- Close the top of a conveyor's 32° climb so that no hand reaches the moving scrapers and no splash gets out. It must need a tool to remove.
- Datum: distances up the slope from its lower corner; the upper knee is at 538 mm.
- The trough is 230 mm wide. Its top edges are folded inwards to 35 mm wide, and 160 mm is open between them.
- M5 threads wait in these edges, 103 mm to each side of the centre line, at 209, 349 and 489 mm.
- The inlet must stay open up to 182 mm.
- A raised hood, 159 mm wide, takes over the middle from 182 to 252 mm and is fixed to this part.
- At the knee, the next cover's lip laps 16 mm over this one.
- Light loads only. Oily coolant.

Everything it rests on lies in one plane, so the cover is a flat blank: 2 mm S235, laser-cut. The folded edges carry it along both sides and leave only 160 mm to span.

It is 226 mm wide, 2 mm inside the trough on each side, so no edge stands proud. It starts at 182 mm and stops 5 mm short of the knee, where the next cover's bend needs room; that cover's lip closes the joint. The lip lies on this 2 mm sheet and its bend, 2 mm in inside radius, begins 3.8 mm short of the knee. With a setback of 3 mm this cover's upper edge would foul it by about 0.16 mm; 5 mm leaves 1.2 mm for the play in the screw holes and the paint. The next cover's present lip would then lap only 14 mm, so its designer is asked to make it 2 mm longer, which keeps the 16 mm. Six 5.5 mm holes match the threads.

A notch 159.2 mm wide and 70 mm long takes the hood with 0.1 mm at each side, close enough to weld without a fixture. The outer corners have a 2 mm radius for the hands that lift it off. It is coated after the hood is welded in.

The model, in build123d:

```python
"""Incline cover."""

from math import radians, sin
from build123d import *

SIDES = (-1, 1)
CLEARANCE = {4: 4.5, 5: 5.5, 6: 6.6, 8: 9}
CUT_PLAY, CORNER = 0.2, 2  # in laser-cut slots, and the radius of a sheet's free corners
SHEET = 2
TAIL_TOP = 135
HEAD_TOP = 420
TOP_ANGLE = 32
SLOPE = (HEAD_TOP - TAIL_TOP) / sin(radians(TOP_ANGLE))
COVER_WIDTH = 226
COVER_FOOT = 182
COVER_SETBACK = 5  # from the knee: the next cover's bend begins 3.8 short of it
COVER_SCREW_X, COVER_THREAD = 103, 5
INCLINE_SCREWS = [209 + 140 * k for k in range(3)]
HOOD_WIDTH = 159
HOOD_LENGTH = 70

with BuildPart() as part:
    with BuildSketch() as outline:
        with Locations((0, COVER_FOOT)):
            Rectangle(COVER_WIDTH, SLOPE - COVER_FOOT - COVER_SETBACK, align=(Align.CENTER, Align.MIN))
            fillet(outline.vertices(), CORNER)
            Rectangle(HOOD_WIDTH + CUT_PLAY, HOOD_LENGTH, align=(Align.CENTER, Align.MIN), mode=Mode.SUBTRACT)
    extrude(amount=SHEET)
    with Locations([(side * COVER_SCREW_X, y) for side in SIDES for y in INCLINE_SCREWS]):
        Hole(CLEARANCE[COVER_THREAD] / 2)

result = part.part
```
